- One side of a spraying drone's landing gear, in a plane that splays 11.5° outward.
- Datum in that plane: middle of the frame's underside; x forward, y up, square to the frame.
- Two clamping sockets, bored 20.1 mm, at x = ±238. Each takes a leg from y = -50 up to y = -9.
- The ground slopes: it falls 13.3° toward the front. The runner's centre line passes through (0, -460) if drawn on straight, and rubber feet below it add 14 mm.
- A crossbar is clamped at (278, -241) on the front leg and needs 46 mm of straight leg.
- 50 kg aircraft, landing at three times its weight on four feet, so 370 N each.
- Rough stubble, mud, fertiliser.
- It must come off for replacement. 2,000 a year.

Both ends plug into round sockets, so the simplest skid is a single bent tube, with no weld to crack. I take 6061 tube, 20 × 1.5 mm, bend it in the softer T4 state, age it to T6 and powder coat it. The top 41 mm of each leg is masked from the powder: a coat of 0.06 to 0.1 mm would bring the tube to 20.12 to 20.2 mm, too thick for the 20.1 mm sockets. All bends lie in one plane and share a 45 mm radius, so one set of bending tools does everything.

The legs leave the sockets straight, then rake outward, 25.5° from square to the ground, which lengthens the stance. Each ends in a 208 mm flat, measured between corners, with enough straight tube for a foot. Between the flats the middle rises by 91 mm, so the aircraft stands on its feet and not on a ridge between them.

The front foot lies 124 mm sideways from its socket's mouth. There 370 N gives 46 N m. With a section modulus of 375 mm³ that is 122 MPa, against a yield of about 275 MPa. A harder landing bends the tube, which is the cheap piece to change.

The part in build123d (millimetres):

```python
"""Skid."""

from math import atan, cos, degrees, radians, sin, tan
from build123d import *

RAIL_SLOPE, STANCE = 10, 3                     # nose-up: rails to the tank's level, and that to the floor
LEG_X, SPLAY, RAKE, LEG_D, LEG_WALL, BEND_R = 238, 11.5, 25.5, 20, 1.5, 45
KNEE, SKID_DEPTH, SKID_FLAT, HUMP_RUN, HUMP_H, LEG_TOP = {1: 58, -1: 76}, 460, 208, 102, 91, 9
PITCH = RAIL_SLOPE + STANCE


def polar(r, angle):
    return Vector(r * cos(radians(angle)), r * sin(radians(angle)))


FLOOR_SLOPE = degrees(atan(tan(radians(PITCH)) / cos(radians(SPLAY))))   # the floor in the skid's plane


def skid_half(end):
    """Corners of the skid's centre line from a socket to the raised middle."""
    along, up = polar(1, -FLOOR_SLOPE), polar(1, 90 - FLOOR_SLOPE)
    knee = Vector(end * LEG_X, -KNEE[end])
    height = (knee - Vector(0, -SKID_DEPTH)).dot(up)
    toe = knee - up * height + along * (end * height * tan(radians(RAKE)))
    heel = toe - along * (end * SKID_FLAT)
    return [Vector(end * LEG_X, -LEG_TOP), knee, toe, heel, heel - along * (end * HUMP_RUN) + up * HUMP_H]


SKID_LINE = skid_half(1) + skid_half(-1)[::-1]

with BuildPart() as part:
    with BuildLine() as line:
        FilletPolyline(*SKID_LINE, radius=BEND_R)
    with BuildSketch(Plane(SKID_LINE[0], z_dir=(0, -1, 0))):
        Circle(LEG_D / 2)
        Circle(LEG_D / 2 - LEG_WALL, mode=Mode.SUBTRACT)
    sweep(path=line.wire())

result = part.part
```
